- Needed: 5 million a year, to close a 1.0 mL freezing tube by hand or machine. Heights are from the cap's lower edge when shut.
- Tube neck: right-hand round thread, two starts, pitch 2 mm, 10.2 to 11.2 mm diameter, from 0.3 to 5.7 mm; then plain 10.2 mm to the rim at 7.0 mm.
- Soft seal, moulded onto the underside: 10.3 mm disc with its back at 7.8 mm, hollow 7.3 mm wide down to 5.6 mm, fed from above through a 1.6 mm channel on the axis.
- Drive bit: socket 8.0 mm across, 6.5 mm between six lobes of 2.4 mm diameter, at least 4 mm deep. Clip-in insert: 6.7 mm groove, 1.0 mm below the top.
- Storage cell 13.8 mm wide, lid at 22.1 mm.
- Closing torque 80 N mm; the seal pushes up with about 13 N.
- −196 to 121 °C; ethanol, bleach.

The cell leaves little width, so the sleeve is built outward from the neck: 0.3 mm of thread play on the diameter, thread roots at 11.5 mm (drawn plain at 11.35 mm), then 0.6 mm of wall. With draft that gives 12.8 mm, with a 13.0 mm band at the lower edge. Ordinary polyethylene could warp in so thin a wall at 121 °C; medical polypropylene holds.

It is injection moulded on an unscrewing core. The 140 ribs, 0.09 mm high, give grip and stop the cap turning in the cavity. Above the thread the bore tapers from 10.5 to 10.3 mm, so that the seal's plain core passes the thread and shuts there.

The boss fills the seal's hollow. A 4.7 mm well cores it out to a 1.0 mm floor, which the seal's channel pierces. The socket is 4.8 mm deep, with a 0.5 mm lead-in on its lobes. At 80 N mm each lobe carries about 4 N.

The model, in CadQuery:

```python
"""Cap."""

from math import radians, tan
import cadquery as cq

HEIGHT = 41.5
DRAFT = 0.5  # degrees
SLOPE = tan(radians(DRAFT))
EDGE_R, CORNER_R = 0.15, 0.3
LEAD_IN = 0.5  # depth of the bevels in the tube's mouth and the cap's socket
BORE_D, NECK_WALL = 9.0, 0.6  # the widest bore that leaves this wall in both neck and sleeve
THREAD_DEPTH = 0.5
THREAD_PLAY = 0.3
NECK_D = BORE_D + 2 * NECK_WALL
CREST_D = NECK_D + THREAD_PLAY
THREAD_D = NECK_D + 2 * THREAD_DEPTH + THREAD_PLAY / 2
RIM_Z = 34.9
CAP_H, CAP_D, BAND_H = 13.6, 13.0, 1.0  # enters the cells of an 81-place cryobox
SLEEVE_H, SLEEVE_D, CROWN_D = 9.2, 12.8, 11.9
RIBS, RIB_H, RIB_W, RIB_CREST, RIB_FADE = 140, 0.1, 0.25, 0.05, 0.8
SOCKET_D, SOCKET_DEPTH = 8.0, 4.8
LOBES, LOBE_D, LOBE_GAP = 6, 2.4, 6.5
SNAP_DOWN, SNAP_DEPTH, SNAP_R = 1.0, 0.1, 0.5
WELL_D, WELL_DEPTH, STEM_D = 4.8, 2.2, 1.6  # the well cores out the plug's boss; the seal is fed through its floor
GUIDE_H = 0.6  # plain mouth under the thread
CAP_Z = HEIGHT - CAP_H
FLOOR_Z = CAP_H - SOCKET_DEPTH
WELL_Z = FLOOR_Z - WELL_DEPTH
PAD_D, PAD_T, PAD_SUNK, SQUEEZE = 10.3, 1.0, 0.6, 0.2
PLUG_H = 2.0
BOSS_D, SKIN_T = 7.3, 0.8
PAD_Z = RIM_Z - CAP_Z - SQUEEZE
CEILING_Z, LEDGE_Z, PLUG_Z = PAD_Z + PAD_T, PAD_Z - PAD_SUNK, PAD_Z - PLUG_H
BOSS_Z, PAD_EDGE_Z = PLUG_Z + SKIN_T, PAD_Z + SQUEEZE


def corners(*points):
    """Selector of the vertices that lie nearest to the points."""
    nearest = [cq.selectors.NearestToPointSelector((x, y, 0)) for x, y in points]
    return sum(nearest[1:], nearest[0])


def seal_seat():
    """The line along which cap and seal are fused, from the back of the pad over the boss and up the stem."""
    return [(PAD_D / 2, CEILING_Z), (BOSS_D / 2 + EDGE_R, CEILING_Z), (BOSS_D / 2, BOSS_Z),
            (STEM_D / 2 + EDGE_R, BOSS_Z), (STEM_D / 2, WELL_Z)]


def socket_outline(inset):
    """The drive socket's outline, drawn in by the draft."""
    return (
        cq.Sketch()
        .circle(SOCKET_D / 2 - inset)
        .parray((LOBE_GAP + LOBE_D) / 2, 0, 360, LOBES)
        .circle(LOBE_D / 2 + inset, mode="s")
        .reset()
        .vertices()
        .fillet(CORNER_R - inset)
        .reset()
    )


# Band, sleeve, crown and plug boss; under the pad a taper, on which the seal's core shuts
shoulder = (SLEEVE_D / 2 - (SLEEVE_H - BAND_H) * SLOPE, SLEEVE_H)
top = (CROWN_D / 2 - (CAP_H - SLEEVE_H) * SLOPE, CAP_H)
well = (WELL_D / 2 - (CAP_H - WELL_Z) * SLOPE, WELL_Z)
ledge = (THREAD_D / 2, LEDGE_Z)
guide_r = CREST_D / 2 + THREAD_DEPTH
outline = [(guide_r + EDGE_R / 2, 0), (CAP_D / 2, 0), (CAP_D / 2, BAND_H), (SLEEVE_D / 2, BAND_H), shoulder,
           (CROWN_D / 2, SLEEVE_H), top, (WELL_D / 2, CAP_H), well, *seal_seat()[::-1], (PAD_D / 2, PAD_EDGE_Z),
           (CREST_D / 2, LEDGE_Z), ledge, (THREAD_D / 2, GUIDE_H), (guide_r, GUIDE_H - EDGE_R)]
section = (
    cq.Sketch()
    .polygon([*outline, outline[0]])
    .vertices(corners(shoulder, (CROWN_D / 2, SLEEVE_H), top, ledge))
    .fillet(EDGE_R)
    .reset()
    .vertices(corners(well, *seal_seat()[:-1]))
    .fillet(CORNER_R)
    .reset()
)
cap = cq.Workplane("XZ").placeSketch(section).revolve(360, (0, 0), (0, 1))

# Drive socket
socket = (
    cq.Workplane("YX", origin=(0, 0, CAP_H))
    .placeSketch(
        socket_outline(0),
        socket_outline(SOCKET_DEPTH * SLOPE).moved(cq.Location((0, 0, SOCKET_DEPTH))),
    )
    .loft(ruled=True)
)
reach = SOCKET_D / 2 + 0.5
floor, mouth = [
    cq.selectors.BoxSelector((-reach, -reach, z - 0.1), (reach, reach, z + 0.1), boundingbox=True)
    for z in (FLOOR_Z, CAP_H)
]
cap = cap.cut(socket).edges(floor + mouth).fillet(EDGE_R)

# Lead-in on the lobes, and the colour insert's groove across them
lead_in = (
    cq.Workplane("XZ")
    .polyline([(0, CAP_H), (0, CAP_H - LEAD_IN - LOBE_GAP / 2), (LOBE_GAP / 2 + LEAD_IN, CAP_H)])
    .close()
    .revolve(360, (0, 0), (0, 1))
)
groove = (
    cq.Workplane("XZ")
    .moveTo(LOBE_GAP / 2 + SNAP_DEPTH - SNAP_R, CAP_H - SNAP_DOWN)
    .circle(SNAP_R)
    .revolve(360, (0, 0), (0, 1))
)
cap = cap.cut(lead_in).cut(groove)

# Grip ribs, which run out into the sleeve under its shoulder
end = SLEEVE_H - 1.5 * EDGE_R
rib_sections = []
for z, sunk in ((BAND_H, 0), (end - RIB_FADE, 0), (end, RIB_H)):
    x = SLEEVE_D / 2 - (z - BAND_H) * SLOPE - sunk - 0.01
    rib_sections.append(cq.Wire.makePolygon(
        [cq.Vector(x, -RIB_W / 2, z), cq.Vector(x + RIB_H, -RIB_CREST / 2, z),
         cq.Vector(x + RIB_H, RIB_CREST / 2, z), cq.Vector(x, RIB_W / 2, z)],
        close=True,
    ))
rib = cq.Solid.makeLoft(rib_sections, True)
ribs = cq.Workplane("XY").polarArray(0, 0, 360, RIBS).eachpoint(lambda loc: rib.moved(loc))

result = cap.union(ribs)
```
